A removable hatch in a patrol vehicle's side closes on a frame behind the opening. This is the length at the hatch's lower rear. Side view: x forward from midway between the axles, z up from the floor.

- Hatch edge: a smooth curve through (−584, 765), (−485, 689), (−392, 622) and (−298, 571). The hatch is 4 thick and flush with the body.
- Its foam seal is 4.5 high and 8 wide, from 1 to 9 inside the edge, and should be squeezed to about 3.2.
- Side panel: 4 thick, curved both ways, and starts 2 outside the hatch's edge. It ends at a raked seam through (−772, 452) and (−590, 780).
- Neighbouring lengths begin at x = −375 and at z = 762; the joints take sealant.
- A push on the hatch puts 250 N on 50 mm of the seal.
- Depth behind the outer skin: at most 15, but 12 round (−434, 625), where a rubber buffer 20 across, on a stay from the vehicle's frame, backs the strip.
- Needed: 60 a year.

The piece is a stepped strip that follows a curved skin round a curved edge. No bar or folded strip does that, so it is powder-printed in PA12.

Its outer part reaches 36 beyond the hatch's edge and is bonded behind the side panel, 7.8 thick. Its back lies 12 below the skin, where it meets the buffer. From 3 outside the edge it steps back to a shelf 4.8 thick, which runs 10 under the hatch. The shelf's face lies 7.2 below the skin. With the hatch's 4, that leaves 3.2 for the seal.

The load acts at the seal's middle, 8 from the step: 250 × 8 / (50 × 4.8² / 6) = 10 MPa, which PA12 carries easily.

Each butt end stands back 0.3, for a sealant joint of 0.6. At the raked seam the strip stops 1 short, so it can't foul the tail.

The model, in build123d:

```python
"""Left rear lower ledge."""

import math
from bisect import bisect
from functools import cache
from build123d import *

AXLE_X = 675
AXLE_Z = 230
TYRE_D = 460
WALL, LENS_T, SEAM, BOND, FORM_TOLERANCE = 4, 3, 2, 0.18, 0.08
SEAL_T = 3
ROOF_Z = 1100
TURRET_Z = 1272
CABIN = [
    (20, -860, 860, 452, 12, 9), (110, -885, 900, 476, 12, 9), (178, -900, 936, 498, 12, 9), (196, -902, 942, 498, 12, 9),
    (212, -903, 943, 474, 12, 9), (250, -904, 940, 478, 12, 9), (340, -890, 916, 494, 11, 10), (440, -868, 864, 502, 10, 11),
    (540, -832, 806, 496, 10, 8.5), (650, -762, 744, 482, 11, 6.3), (715, -706, 712, 471, 12, 5.6), (742, -678, 698, 466, 12, 5.4),
    (768, -720, 682, 462, 13, 5.3), (784, -720, 673, 460, 13, 5.2), (860, -716, 630, 449, 13, 4.7), (900, -708, 616, 441, 13, 4.4),
    (950, -658, 613, 429, 12, 4), (990, -610, 610, 413, 10.5, 3.6), (1010, -586, 606, 401, 9, 3.4), (1032, -556, 570, 383, 8, 3.4), (1062, -508, 514, 350, 7, 3.5),
    (1090, -446, 440, 302, 6, 3.7), (ROOF_Z, -318, 340, 264, 4.4, 4.4)]
CABIN_ROUND = (3.8, 2.3)  # how flat tail and nose are across
FRONT_WING = [(-90, 285, 200), (-25, 298, 200), (0, 308, 195), (25, 303, 190), (50, 311, 180), (75, 349, 180), (100, 374, 190), (125, 360, 200), (150, 320, 200), (180, 288, 200), (215, 275, 200), (270, 270, 200)]
REAR_WING = [(-90, 250, 200), (-25, 262, 200), (0, 274, 200), (25, 288, 180), (50, 334, 160), (72, 350, 160), (100, 368, 170), (125, 354, 190), (150, 316, 200), (180, 286, 200), (215, 275, 200), (270, 270, 200)]
WING_ROOT, WING_CREST_Y, WING_Y, WING_FULL, WING_BLEND = 190, 430, 568, 2.1, 80
LIP_Y, LIP_BLEND, LIP_DRAFT = 554, 12, 5
TURRET = [
    (ROOF_Z, -276, 324, 252, 4, 4), (1135, -273, 321, 249, 4, 4), (1190, -269, 305, 240, 4, 3.6), (1222, -266, 287, 226, 4, 3.3),
    (1238, -236, 272, 184, 3.6, 3.6), (1241, -165, 268, 150, 3.4, 5), (1260, -124, 247, 135, 3.4, 5), (1268, -102, 232, 124, 3.4, 5), (TURRET_Z, -86, 206, 100, 3.4, 4.5)]
BELT_Z = 780
SILL_Z = 108
LAP = 10
NOSE_RAKE, NOSE_FOOT = 33, (610, 472)
NOSE_HEAD = (NOSE_FOOT[0] - (BELT_Z - NOSE_FOOT[1]) * math.tan(math.radians(NOSE_RAKE)), BELT_Z)
TAIL_RAKE, TAIL_FOOT = 29, (-772, 452)
TAIL_HEAD = (TAIL_FOOT[0] + (BELT_Z - TAIL_FOOT[1]) * math.tan(math.radians(TAIL_RAKE)), BELT_Z)
BROW = [TAIL_HEAD, (-556, 826), (-507, 874), (-446, 914), (-368, 935), (-259, 940), (-121, 928), (31, 906), (182, 875), (300, 840), (368, 813), NOSE_HEAD]
FLANK = [BROW, [NOSE_HEAD, NOSE_FOOT], [NOSE_FOOT, (480, 88)], [(480, 88), (410, 92), (330, SILL_Z)], [(330, SILL_Z), (-340, SILL_Z)], [(-340, SILL_Z), (-420, 92), (-490, 88)], [(-490, 88), TAIL_FOOT], [TAIL_FOOT, TAIL_HEAD]]
HATCH = [[(-584, 765), (-544, 818), (-491, 871), (-433, 904), (-361, 920), (-260, 922), (-121, 910), (31, 887), (182, 856), (300, 821), (352, 798), (372, 758), (361, 688), (335, 602), (304, 561), (250, 545), (122, 540), (-39, 537), (-195, 544), (-298, 571), (-392, 622), (-485, 689), (-584, 765)]]
STATION_FOOT = 944  # forward of x = -172 the middle upper length stays at least 1 below this height
LEDGES = {
    "rear upper": [(-290, 762), (-290, 1000), (-575, 1000), (-575, 800), (-596, 762)],
    "middle upper": [(35, 740), (35, STATION_FOOT - 1), (-172, STATION_FOOT - 1), (-200, 1000), (-290, 1000), (-290, 740)],
    "front upper": [(310, 740), (362, 815), (362, 1000), (35, 1000), (35, 740)],
    "front": [(260, 480), (382, 480), (382, 720), (440, 720), (440, 815), (362, 815), (310, 740), (260, 740)],
    "front lower": [(-55, 480), (260, 480), (260, 740), (-55, 740)],
    "lower": [(-375, 480), (-55, 480), (-55, 740), (-375, 740)],
    "rear lower": [(-605, 480), (-375, 480), (-375, 762), (-605, 762)]}
LEDGE_DEPTH = 12
LEDGE_REACH = 36
LEDGE_JOINT = 0.6


def faired(rows):
    """A fair curve guided by the rows, as a function of their first column."""
    for _ in range(6):
        rows = [rows[0], *(tuple(u + (v - u) * t for u, v in zip(a, b)) for a, b in zip(rows, rows[1:]) for t in (0.25, 0.75)), rows[-1]]
    keys = [r[0] for r in rows]

    def at(key):
        k = min(max(bisect(keys, key), 1), len(keys) - 1)
        t = (key - keys[k - 1]) / (keys[k] - keys[k - 1])
        return [u + (v - u) * t for u, v in zip(rows[k - 1][1:], rows[k][1:])]
    return at


cabin_lines, turret_lines, front_crest, rear_crest = map(faired, (CABIN, TURRET, FRONT_WING, REAR_WING))


def blend(a, b, radius):
    """The nearer of two surfaces, with a fillet between them."""
    return min(a, b) - max(radius - abs(a - b), 0) ** 3 / (6 * radius ** 2)


def off_waterline(x, y, line, across):
    tail, nose, half, *square = line
    reach, p, q = (nose, square[1], across[1]) if x > 0 else (tail, square[0], across[0])
    u, v = max(x / reach, 1e-6), max(abs(y) / half, 1e-6)
    level = u ** p + v ** q
    return level * math.log(level) / math.hypot(p * u ** (p - 1) / reach, q * v ** (q - 1) / half)


def cabin(x, y, z):
    return max(off_waterline(x, y, cabin_lines(min(z, ROOF_Z)), CABIN_ROUND), z - ROOF_Z)


def body(x, y, z):
    """How far a point lies outside the body: the cabin, blended into the four wings, with a flat lip at the arches."""
    along, up, out = abs(x) - AXLE_X, z - AXLE_Z, abs(y) - WING_CREST_Y
    crest, inboard = (front_crest if x > 0 else rear_crest)((math.degrees(math.atan2(up, along)) + 90) % 360 - 90)
    u = max(math.hypot(along, up) - WING_ROOT, 0) / (crest - WING_ROOT)
    v = out / (WING_Y - WING_CREST_Y) if out > 0 else -out / inboard
    wing = ((u ** WING_FULL + v ** WING_FULL) ** (1 / WING_FULL) - 1) * (crest - WING_ROOT)
    lip = LIP_Y - min(math.hypot(along, up) - TYRE_D / 2, 200) * math.tan(math.radians(LIP_DRAFT))
    return -blend(-blend(cabin(x, y, z), wing, WING_BLEND), lip - abs(y), LIP_BLEND)


def meet(form, start, way, reach=1200):
    """Where a line from inside the form comes out of it."""
    (x, y, z), (a, b, c), near, far = start, Vector(way).normalized(), 0, reach
    for _ in range(22):
        t = (near + far) / 2
        near, far = (t, far) if form(x + a * t, y + b * t, z + c * t) <= 0 else (near, t)
    return Vector(x + a * t, y + b * t, z + c * t)


def normal(form, p):
    x, y, z, e = *p, 0.05
    return Vector(form(x + e, y, z) - form(x - e, y, z), form(x, y + e, z) - form(x, y - e, z), form(x, y, z + e) - form(x, y, z - e)).normalized()


def flattened(section, across):
    """The section with its wall kept in the plane square to 'across'."""
    return [(p, (m := n - across * n.dot(across)) / m.dot(n)) for p, n in section]


def steps(first, last, count):
    return [first + (last - first) * k / count for k in range(count + 1)]


def curve(section, depth):
    """The section's curve at a depth under the skin, in lengths of about a dozen points."""
    points = [p - n * depth for p, n in section]
    closed = (points[0] - points[-1]).length < 0.01
    spline = Edge.make_spline(points[:-1] if closed else points, periodic=closed, parameters=list(range(len(points)))).geom_adaptor()
    marks = [round(k) for k in steps(0, len(points) - 1, max(1, len(points) // 12))]
    return [Edge.make_spline(points[a:b + 1], [Vector(spline.DN(k, 1)) for k in (a, b)], parameters=list(range(b - a + 1)), scale=False) for a, b in zip(marks, marks[1:])]


def layer(sections, outer, inner):
    """The wall between two depths under the skin."""
    pairs = [(curve(s, outer), curve(s, inner)) for s in sections]
    return Solid.make_loft([Wire([*a, Edge.make_line(a[-1] @ 1, b[-1] @ 1), *b[::-1], Edge.make_line(b[0] @ 0, a[0] @ 0)]) for a, b in pairs])


def sculpted(part):
    """The finished piece, its lofted faces carrying the bodywork's form tolerance."""
    for face in part.faces().filter_by(GeomType.BSPLINE):
        face.wrapped.TShape().Tolerance(FORM_TOLERANCE)
    return part.part


def figure(runs, radius=0, grow=0):
    """A face from runs of points or from corners, with its corners rounded, grown all round."""
    if not isinstance(runs[0], list):
        runs = [[a, b] for a, b in zip(runs, runs[1:] + runs[:1])]
    edges = [Edge.make_line(*run) if len(run) == 2 else Edge.make_spline([Vector(p) for p in run]) for run in runs]
    face = Face(Wire(edges if len(edges) > 1 else [edges[0].trim(0, 0.5), edges[0].trim(0.5, 1)]))
    if radius:
        face = face.fillet_2d(radius, [v for v in face.vertices() if any((Vector(v) - b @ 0).length < 0.01 and (a % 1).get_angle(b % 0) > 25 for a, b in zip(edges[-1:] + edges, edges))])
    return Face(face.outer_wire().offset_2d(grow)) if grow else face


def prism(face, plane, near, far):
    return Solid.extrude(plane.offset(near) * face, plane.z_dir * (far - near))


def crosswise(face, side=0):
    """A side-view figure carried across the whole body, or through one side of it."""
    return prism(face, Plane.XZ, *((-side * 200, -side * 700) if side else (-700, 700)))


@cache
def flank_lines(side):
    heights = [50, 80, 110, 135, 155, 170, 182, 192, 201, 210, 220, 233, 250, *range(272, 704, 24), *range(704, 776, 12), *range(776, 990, 24)]
    reach = lambda z: (TAIL_FOOT[0] - 32 - blend(TAIL_FOOT[1] - z, 60, 150) * math.tan(math.radians(TAIL_RAKE)), 770 - z / 4)
    sections = [[(p := meet(body, (x, 0, z), (0, side, 0)), normal(body, p)) for x in steps(*reach(z), 72)] for z in heights]
    return [flattened(sections[0], Vector(0, 0, 1)), *sections[1:-1], flattened(sections[-1], Vector(0, 0, 1))]


GLAZED = (WALL + BOND, WALL + BOND + LENS_T)  # depths of what is bonded behind a panel


@cache
def rebate():
    """The whole ring of ledges behind a hatch's edge."""
    with BuildPart(mode=Mode.PRIVATE) as part:
        add(layer(flank_lines(-1), GLAZED[0], LEDGE_DEPTH))
        add(crosswise((figure(HATCH, 5, LEDGE_REACH) - figure(HATCH, 12, -LAP)).face()), mode=Mode.INTERSECT)
        add(layer(flank_lines(-1), 0, GLAZED[0] + SEAL_T) & crosswise(figure(HATCH, 5, SEAM + 1)), mode=Mode.SUBTRACT)
    return part.part


@cache
def ledge(name):
    """A length of the rebate: it backs the seal, and takes a push on the hatch. Its butt joints are filled with sealant."""
    ring_, window = rebate(), figure(LEDGES[name], 0, -LEDGE_JOINT / 2)
    with BuildPart() as part:
        add(ring_)
        add(crosswise(window if "upper" in name else (window & figure(FLANK, 0, -1)).face()), mode=Mode.INTERSECT)
    return sculpted(part)


X, Y, Z = Vector(1, 0, 0), Vector(0, 1, 0), Vector(0, 0, 1)


def at(point, z_dir=Z, x_dir=None):
    return Plane(Vector(point), x_dir=x_dir or (X if abs(Vector(z_dir).X) < 1e-6 else Y), z_dir=z_dir).location


shape = ledge("rear lower")

with BuildPart() as part:
    add(shape)
    mirror(about=Plane.XZ, mode=Mode.REPLACE)

result = sculpted(part)
```
